In a recliner drive, the 16 mm steel lead screw needs a second bearing just ahead of its worm wheel, inside the end of the aluminium rail. Measure forward from the rail's rear end, heights from the screw's axis.

The rail is 26 mm wide inside. Its sizes here are its least; it may be 0.3 mm wider and higher. Its ledges have their tops at −10.4 mm, and its screw channels their undersides at 6.5 mm. Behind the rail, the housing leaves a 2.5 mm gap; its keys reach down to 12.4 mm. A switch carrier, 25.6 mm wide, lies below the ledges from 0.5 mm on and must not slide out rearward; two 1.8 mm wires leave it 10.7 mm either side of centre, near the floor. A cover strip starts at 23 mm: a channel 5.4 mm wide inside, lower edges at 10.9 mm, needing support. The carriage's nut can come back to 45.5 mm.

Load: about 120 N sideways at 150 rpm, greased. 100,000 a year.

Acetal runs well on greased steel, and the load is small: 120 N over a land of 16 x 10 mm is 0.75 MPa. So only the first 10 mm of the bore bears; beyond it the bore is relieved, and a long moulded bore need not be true. Draft narrows this land from 16.46 mm diameter at the rear to 16.25 mm at its front end, where the screw runs first. With 0.03 mm worn off, it bears on 3 mm at 2.5 MPa, still modest for greased acetal; the full land, and 0.75 MPa, come only after 0.1 mm of wear.

The bush is moulded, parted at its flange's face. The 2.5 mm flange fills the gap behind the rail, so the housing traps the bush without a screw. It also stops the switch carrier. A notch 24 mm wide at the bottom lets the wires out.

Two pairs of fins, 2 mm thick, fit between the rail's ledges and channels with 0.05 mm to spare on each side in the smallest rail, about 0.2 mm in the largest, and centre the bush. The barrel goes on to 42.5 mm, 3 mm short of the nut's last position, so it takes no thrust. The cover strip's edges lie just above it, and a narrow rib keeps the strip's end centred.

The model, in CadQuery:

```python
"""Front bush. Bears the screw ahead of the wheel, stops the switch carrier and props the cover strip."""

import math
import cadquery as cq

DRAFT = 0.6  # ribs, bosses and cores
BOX_FRONT = 110
RIB = 2
RAIL_W = 30
RAIL_BOTTOM = -22.5
RAIL_R = 2
RAIL_WALL, RAIL_FROM = 2, 64.5
CHANNEL_AT = (11.4, 9.5)
CHANNEL_R = 3
LEDGE_Z = -12.2
LEDGE_T = 1.8
KEY_FLOOR = 12.4
SCREW_D = 16
RUN_PLAY = 0.25  # plastic bores on steel
FLANGE_T, BUSH_R, BUSH_LAND, BUSH_FIN_L, BUSH_RIB = 2.5, 11.3, 10, 15, 5.6  # front bush
BUSH_TO = BOX_FRONT - 3  # clear of the nut when the slider lies against the gearbox
WIRE_NOTCH_W, WIRE_NOTCH_TOP = 24, -15


def slope(length, angle=DRAFT):
    return length * math.tan(math.radians(angle))


def patch(u0, u1, v0, v1):
    """A rectangle between two pairs of limits."""
    return cq.Workplane("YZ").center((u0 + u1) / 2, (v0 + v1) / 2).rect(abs(u1 - u0), abs(v1 - v0))


inner, length = RAIL_W / 2 - RAIL_WALL - 0.05, BUSH_TO - RAIL_FROM
bore, land = (SCREW_D + RUN_PLAY) / 2, BUSH_LAND - FLANGE_T

notch = (
    patch(-WIRE_NOTCH_W / 2, WIRE_NOTCH_W / 2, RAIL_BOTTOM - 3, WIRE_NOTCH_TOP)
    .extrude(-FLANGE_T)
    .edges("|X")
    .fillet(1.5)
)
bush = (
    patch(0.2 - RAIL_W / 2, RAIL_W / 2 - 0.2, RAIL_BOTTOM + 0.2, KEY_FLOOR - 0.1)
    .extrude(-FLANGE_T)
    .edges("|X")
    .fillet(RAIL_R)
    .cut(notch)
)
bush = bush.union(cq.Workplane("YZ").circle(BUSH_R).extrude(length, taper=DRAFT))
bush = bush.union(
    patch(-BUSH_RIB / 2, BUSH_RIB / 2, BUSH_R - 3, KEY_FLOOR - 0.1).extrude(length, taper=DRAFT)
)
for z0 in (LEDGE_Z + LEDGE_T + 0.05, CHANNEL_AT[1] - CHANNEL_R - RIB - 0.05):  # fins that centre it in the rail
    bush = bush.union(patch(-inner, inner, z0, z0 + RIB).extrude(BUSH_FIN_L, taper=DRAFT))

screw_bore = (
    cq.Workplane("XY")
    .polyline([
        (-FLANGE_T, 0),
        (-FLANGE_T, bore + 0.6),
        (0.5 - FLANGE_T, bore + slope(BUSH_LAND)),
        (land, bore),
        (land + 1, bore + 0.25),
        (length, bore + 0.25 + slope(length - land)),
        (length, 0),
    ])
    .close()
    .revolve(360, (0, 0, 0), (1, 0, 0))
)

result = bush.cut(screw_bore)
```
